- Passes air between two metal blocks of a gripper that are pulled apart sideways whenever worn fingers are changed.
- Datum: the plane where the blocks meet, on the tube's axis.
- Each block has a socket 6 mm across and 4 mm deep with a 0.4 mm lead-in, and a 2.5 mm air hole in its floor.
- The blocks must close fully, face to face, and the sockets may sit slightly out of line.
- Dry air, -80 to +250 kPa, 280 at most, with no leak either way.
- No outside load; other features hold the blocks together.
- Refitted by hand, without tools or sealant.
- Product volume calls for 1,000 a year.

A face seal between the blocks would depend on how hard they are pulled together. A tube with an O-ring in each socket seals at any clamping force and simply slides apart.

The two sockets give 8 mm of depth. The tube is 7.8 mm long, so it never keeps the faces open, and its 5.85 mm diameter allows for slight misalignment. The bore is 2.5 mm, the same as the air holes.

Each groove is 1.4 mm wide and cut to a diameter of 4.4 mm. That leaves 0.8 mm to the socket wall for a 1 mm cord, a squeeze of 20%. Under the groove 0.95 mm of wall remains. The grooves sit 2.1 mm either side of the middle, well inside each socket.

It is a plain turned part in 6061-T6, made in one chucking and tumbled. Chamfers of 0.3 mm at the ends help it into the sockets.

CAD program (FreeCAD, mm):

```python
"""Coupling tube."""

import FreeCAD as App
import Part
from FreeCAD import Vector

EDGE = 0.3  # broken edges
SQUEEZED = 0.8  # from the socket wall to the groove's floor, for a 1 mm O-ring cord
GROOVE_W = 1.4
AIR_D = 2.5  # air drillings
SOCKET_D = 6
SOCKET_DEEP = 4
TUBE_D = SOCKET_D - 0.15
TUBE_L = 2 * SOCKET_DEEP - 0.2
TUBE_SEAL_AT = 2.1

tube = Part.makeCylinder(TUBE_D / 2, TUBE_L, Vector(0, 0, -TUBE_L / 2))
tube = tube.makeChamfer(EDGE, [e for e in tube.Edges if isinstance(e.Curve, Part.Circle)])
tube = tube.cut(Part.makeCylinder(AIR_D / 2, TUBE_L + 2, Vector(0, 0, -TUBE_L / 2 - 1)))

for z in (-TUBE_SEAL_AT, TUBE_SEAL_AT):
    base = Vector(0, 0, z - GROOVE_W / 2)
    groove = Part.makeCylinder(SOCKET_D / 2, GROOVE_W, base)
    groove = groove.cut(Part.makeCylinder(SOCKET_D / 2 - SQUEEZED, GROOVE_W, base))
    tube = tube.cut(groove)

result = tube
Part.show(result)
```
